The front of a portable catapult stands on two splayed telescopic legs. Required is the upper tube of a leg.

- Top: a round socket with a 30.3 mm bore, 54 mm deep. An M6 bolt crosses it 38 mm from its floor.
- Bottom: a bought lever clamp for a 30 mm tube outside and a 25 mm tube inside.
- The lower tube is 25 mm in diameter and 300 mm long, and slides inside.
- On level ground the foot's centre is 506 mm from the socket's floor.
- For slopes the leg must lengthen by at least 120 mm, with 80 mm of the lower tube still inside.
- A ground peg can pull on the leg with 200 N.
- Carried by hand, and used in wet grass.
- 80 a year.

Socket and clamp call for a 30 mm tube, and a 2 mm wall leaves a 26 mm bore for the sliding 25 mm tube. Aluminium 6063 is sold in this size, is light and does not rust. Sawing and one drilling jig finish the piece.

The length is 452 mm. On level ground the lower tube then reaches about 248 mm inside. Drawn out by 150 mm, it still has almost 100 mm of guidance, more than the slope asks for.

A 6.6 mm hole crosses the tube 38 mm from its top for the M6 bolt. The peg's 200 N bears there on two walls: 200 / (2 × 2 × 6) = 8 MPa. The tube needs no other holes, since the clamp grips it from outside.

The part in build123d (millimetres):

```python
"""Upper tube of a leg. Its top end, on the socket's floor, is at z = 0, and z runs down the leg.
LEG_SOCKET (floor and mouth), LEG_BOLT and LEG_END are measured down the leg from a point 38 mm above that floor."""

from functools import cache
from build123d import *

LEG_D = 30
LEG_SOCKET = (38, 92)
LEG_BOLT = 76
LEG_END = 490


def rod(a, b, d, d_end=None):
    """A cylinder or cone from a to b."""
    run = Vector(b) - Vector(a)
    at = Plane(origin=a, z_dir=run)
    return Solid.make_cone(d / 2, d_end / 2, run.length, at) if d_end else Solid.make_cylinder(d / 2, run.length, at)


def cut(*solids):
    add(solids, mode=Mode.SUBTRACT)


@cache
def make_tube(d, wall, length):
    with BuildPart() as tube:
        with BuildSketch():
            Circle(d / 2)
            Circle(d / 2 - wall, mode=Mode.SUBTRACT)
        extrude(amount=length)
    return tube.part


@cache
def make_leg():
    with BuildPart() as leg:
        add(make_tube(LEG_D, 2, LEG_END - LEG_SOCKET[0]))
        cut(rod((-30, 0, LEG_BOLT - LEG_SOCKET[0]), (30, 0, LEG_BOLT - LEG_SOCKET[0]), 6.6))
    return leg.part


result = make_leg()
```
